An electronics box hangs on the side of a truck, next to a moulded side cover. Between the two is a gap 6 mm wide, and just beyond it the head of the cover's upper screw. This part screens both. It comes off with the box's lid. y is from the truck's centre, in mm, and negative on this side.

- Lid: 2 mm sheet steel. Its end face is at x = 576, from y = -391 to -470 and z = 473 to 882.
- Side cover: above z = 745 it starts at x = 582, with its outer face at y = -405; lower down it stands further back.
- Screw: at x = 630, z = 800, its head out to y = -401.
- Don't touch the cover, which moves a little with heat.
- Don't stand out past the lid's front.
- It carries no load but a brush with a sleeve. 200 a year.

With hardly any load, an angle of thin sheet does it: 2 mm DC01, the same thickness as the lid, so the two weld without burning through. It is laser cut and bent once, at an inside radius of 2.

The short leg lies flat on the lid's end face, from y = -414 to -435, which gives the weld 21 mm of overlap. The long leg runs along the truck to x = 664. It spans the gap and reaches 34 past the screw's centre. Its inner face is at y = -410, so 5 stays free over the cover and 9 over the screw's head. At y = -412 outside, it is well behind the lid's front.

It is 148 high, from z = 730 to 878, and ends 4 below the lid's top edge. There are no holes. Since it goes with the lid, the screw is free as soon as the lid is off.

The part in FreeCAD (millimetres):

```python
"""Box wing."""

import math
import FreeCAD as App
import Part
from FreeCAD import Vector

HALF = 390
BOX_X = (166, 576)
WING_X = 664
WING_Z = (730, 878)

t = 2  # sheet thickness
r = 2  # inner bend radius

x, y, z = BOX_X[1], -HALF - 20, WING_Z[0]
end_y = -HALF - 45
cx, cy = x + t + r, y - t - r  # bend centre
k = math.sqrt(0.5)

# The section of the bent sheet
outer_bend = Part.Arc(
    Vector(x, cy, z),
    Vector(cx - (r + t) * k, cy + (r + t) * k, z),
    Vector(cx, y, z),
)
inner_bend = Part.Arc(
    Vector(cx, y - t, z),
    Vector(cx - r * k, cy + r * k, z),
    Vector(x + t, cy, z),
)
section = Part.Wire([
    Part.LineSegment(Vector(x, end_y, z), Vector(x, cy, z)).toShape(),
    outer_bend.toShape(),
    Part.LineSegment(Vector(cx, y, z), Vector(WING_X, y, z)).toShape(),
    Part.LineSegment(Vector(WING_X, y, z), Vector(WING_X, y - t, z)).toShape(),
    Part.LineSegment(Vector(WING_X, y - t, z), Vector(cx, y - t, z)).toShape(),
    inner_bend.toShape(),
    Part.LineSegment(Vector(x + t, cy, z), Vector(x + t, end_y, z)).toShape(),
    Part.LineSegment(Vector(x + t, end_y, z), Vector(x, end_y, z)).toShape(),
])

wing = Part.Face(section).extrude(Vector(0, 0, WING_Z[1] - WING_Z[0]))

result = wing
Part.show(result)
```
